- Holds a wall-distance sensor at either end of two cross bars on a spray drone.
- Datum: middle of the sensor's tilt axis, which runs level along the bars; x points away from the bars, z up.
- Sensor: 24 g, 35 mm across its pivot bosses, with an M3 thread in each end. Its body swings within 18 mm of the axis. A Ø2.4 mm lead comes straight out of the middle of its back, 12 mm from the axis.
- Aim is set by hand and must then stay put.
- Bars: Ø5 mm, one at z = 20.5 and one at z = −14, both ending at x = −20 mm.
- Same part wanted for right and left.
- Rotor wash, vibration, spray.
- 200 a year.

A fork open at the bottom suits a sensor held at both ends. I print it in PA12 powder, since the two blind sockets and the fork would otherwise be separate pieces.

The arms stand 35 mm apart, flush with the sensor's bosses, and are 4.5 mm thick. An M3 screw through a 3.4 mm hole in each arm pulls it against the boss, and that friction holds the aim. The bridge above lies 19.5 mm over the axis, so the sensor's body clears it at any angle. The lead doesn't: it meets the bridge when the sensor looks down by about 70°, so that is as far down as it can be aimed.

The inner arm reaches lower than the outer one, because it also carries the lower bar. Each bar slides 16 mm into a 5.3 mm socket and is bonded there. With two bars the yoke can't twist. The shape is the same front and back, so turning it half round the upright axis makes it fit the other end.

The model, in CadQuery:

```python
"""Sensor yoke. The origin lies 6 mm above the middle of the sensor's tilt axis; x points away from the bars, z up."""

import cadquery as cq

GLUE = 0.3  # play of a bonded socket, on the diameter
BAR = (5, 1, 360)
BAR_Z = (14.5, -20)
YOKE_X = 200
WALL_SENSOR_Z = -6


def peg(d, xs, spots):
    """Round pegs along x, from xs[0] to xs[1], at spots in (y, z)."""
    return cq.Workplane("YZ", origin=(xs[0], 0, 0)).pushPoints(spots).circle(d / 2).extrude(xs[1] - xs[0])


bars, end = [(0, z) for z in BAR_Z], BAR[2] / 2 - YOKE_X

result = (
    cq.Workplane("XZ")
    .polyline([(-22, -24), (-17.5, -24), (-17.5, 13.5), (17.5, 13.5), (17.5, -14), (22, -14), (22, 18), (-22, 18)])
    .close()
    .extrude(6, both=True)
    .edges("|Y")
    .fillet(1.5)
    .union(peg(8.4, (-36, -18), bars))
    .cut(peg(BAR[0] + GLUE, (-40, end), bars))
    .cut(peg(3.4, (-23, 23), [(0, WALL_SENSOR_Z)]))
)
```
